An elevator under the loader plate lowers a wafer cassette on a ball screw. The screw's lower bearing sits in a foot that hangs below the plate. Please design the two rods that hang it there, 400 a year.

Datum: the plate's underside and the screw's axis.

- The rods stand 42 mm in front of and behind the axis. There the plate has holes for M6, counterbored to leave 5 mm under the head. The foot is 20 mm thick, with plain M6 holes.
- Between the rods runs a yoke, 15 mm thick, which reaches 32 mm from the axis toward each. Its guides end 70 mm below the plate. The yoke's top starts 2 mm under them and must travel 275 mm down, where the foot stops it.
- The motor, when its belt is slack, comes within 57 mm of the axis.

If the yoke is driven onto the foot, the drive pushes with up to 900 N, half on each rod. The air is clean and dry, and flaking coatings are not welcome.

The rods' length sets where the elevator stops: 70 + 2 + 15 + 275 = 362 mm from plate to foot. Both must be equally long, or the foot and its bearing would hang askew.

I take 12 mm bright bar of stainless 303. It cuts well, and it needs no coating that could flake. The drawn surface stays as it is; only the ends are faced, chamfered 0.5 mm and tapped.

Each end has an M6 thread, 23 mm deep. An M6x25 screw from above enters by 25 - 5 = 20 mm, and an M6x35 from below by 35 - 20 = 15 mm. With both ends alike, a rod cannot go in the wrong way round.

At 12 mm diameter 3 mm of metal stays round the thread, and the yoke passes with 42 - 6 - 32 = 4 mm to spare. The threaded end is the weakest section: 450 / (0.785 x (12² - 6²)) = 5.3 MPa, so strength is no concern.

The model, in OpenSCAD:

```openscad
// Tie rod, on its own axis, 42 mm from the screw's.
// z = 0 is the end on the foot; the plate's underside is at z = TIE_LENGTH.

$fn = 96;

BUSHING = [16, 28, 70];
ELEVATOR_RANGE = [-275, 2];
TIE_D = 12;
YOKE = 15;
YOKE_DROP = BUSHING[2] + ELEVATOR_RANGE[1];
TIE_LENGTH = YOKE_DROP + YOKE - ELEVATOR_RANGE[0];

eps = 0.01;


// A turned piece from z = 0 with both ends chamfered.
module shaft(d, length, chamfer) {
    rotate_extrude()
        polygon([
            [0, 0],
            [d / 2 - chamfer, 0],
            [d / 2, chamfer],
            [d / 2, length - chamfer],
            [d / 2 - chamfer, length],
            [0, length]
        ]);
}


module tapped_rod(d, length, thread, depth) {
    difference() {
        shaft(d, length, 0.5);
        translate([0, 0, -eps])
            cylinder(d = thread, h = depth + eps);
        translate([0, 0, length - depth])
            cylinder(d = thread, h = depth + eps);
    }
}


tapped_rod(TIE_D, TIE_LENGTH, 6, 23);
```
